- Bearing surface between a steel ball and the aluminium cup on the end of a robot's rod.
- Datum: the ball's centre; "behind" is away from its neck.
- Ball: 18 mm, ground, on a 7 mm neck.
- Cup: a 21 mm bore, straight from 2.5 mm in front to 4.5 mm behind, then a 45° cone to an 8.6 mm floor 10.7 mm behind. A 3 mm hole in that floor admits a punch, which must drive the cup off.
- Motion: swings up to 50° sideways and turns freely, several shifts a day.
- Load: 0.97 kN along the rod, which stays square to the axis of the cup's bore at every swing, 2.1 kN in a rare fault; springs press the cup on with about 112 N.
- Must stay on the ball when the cup is off, hold its own grease, and be replaceable with hand tools.
- 1,440 a year, used above packed goods.

A liner that grips the ball by itself must reach past its widest point and still stretch over it. Acetal does both, slides well on ground steel and turns cleanly from rod in one chucking.

The hollow is 18.1 mm across and reaches 2.2 mm in front of the ball's centre. Its mouth is thus 2 × √(9.05² − 2.2²) = 17.56 mm, and has to stretch 2.5% to pass the ball. Once the cup is on, its straight bore backs the lip and keeps it from opening.

Outside it is 21.06 mm, a light press in the cup. The cone is cut to stay off the cup's cone, so that the liner stops on its floor.

The backed wall is 6.5 mm long, so the working load gives an average of about 970 / (18 × 6.5) = 8 MPa.

Behind the ball, a 6 mm well stores food-grade grease. Its floor, 1.5 mm thick, closes the well and gives the punch something to push on.

CAD program (OpenSCAD, mm):

```openscad
// Cup liner.

$fn = 96;

BALL_D = 18;
// the floor, the lip and the end of the straight wall, from the ball's centre
LINER_D = 21;
LINER_H = 10.7;
LINER_LIP = 2.2;
SEAT_WALL = 4.5;
// half of the play is left once the cup is pressed on
LINER_PRESS = 0.06;
LINER_PLAY = 0.1;
LINER_RELIEF = 0.2;  // the liner's cone stays off the seat's, so that it stops on its floor
// the well holds food-grade grease; a punch through the cup's hole meets its floor and drives the cup off
LINER_WELL = 6;
LINER_FLOOR = 1.5;
SEAT_FLOOR_R = LINER_D / 2 - (LINER_H - SEAT_WALL);
LINER_OD = LINER_D + LINER_PRESS;
LINER_SEAT = (BALL_D + LINER_PLAY) / 2;
LINER_MOUTH = sqrt(pow(LINER_SEAT, 2) - pow(LINER_LIP, 2));  // radius: the mouth is 0.44 narrower than the ball, and stretches 2.5 % to pass it
LINER_CHAMFER = LINER_OD / 2 - SEAT_FLOOR_R + LINER_RELIEF;

r = LINER_OD / 2;
well = LINER_WELL / 2;
floor_z = LINER_FLOOR - LINER_H;
lip = [LINER_MOUTH, LINER_LIP];
brink = [well, -sqrt(pow(LINER_SEAT, 2) - pow(well, 2))];

// points between two ends of an arc around the ball's centre
function seat_arc(from, to, steps = 32) =
    let (a = atan2(from[1], from[0]), b = atan2(to[1], to[0]))
    [for (i = [1 : steps - 1])
        let (t = a + (b - a) * i / steps)
        LINER_SEAT * [cos(t), sin(t)]];

module liner() {
    rotate_extrude()
        polygon(concat(
            [
                lip,
                [r, LINER_LIP],
                [r, LINER_CHAMFER - LINER_H],
                [r - LINER_CHAMFER, -LINER_H],
                [0, -LINER_H],
                [0, floor_z],
                [well, floor_z],
                brink
            ],
            seat_arc(brink, lip)
        ));
}

liner();
```
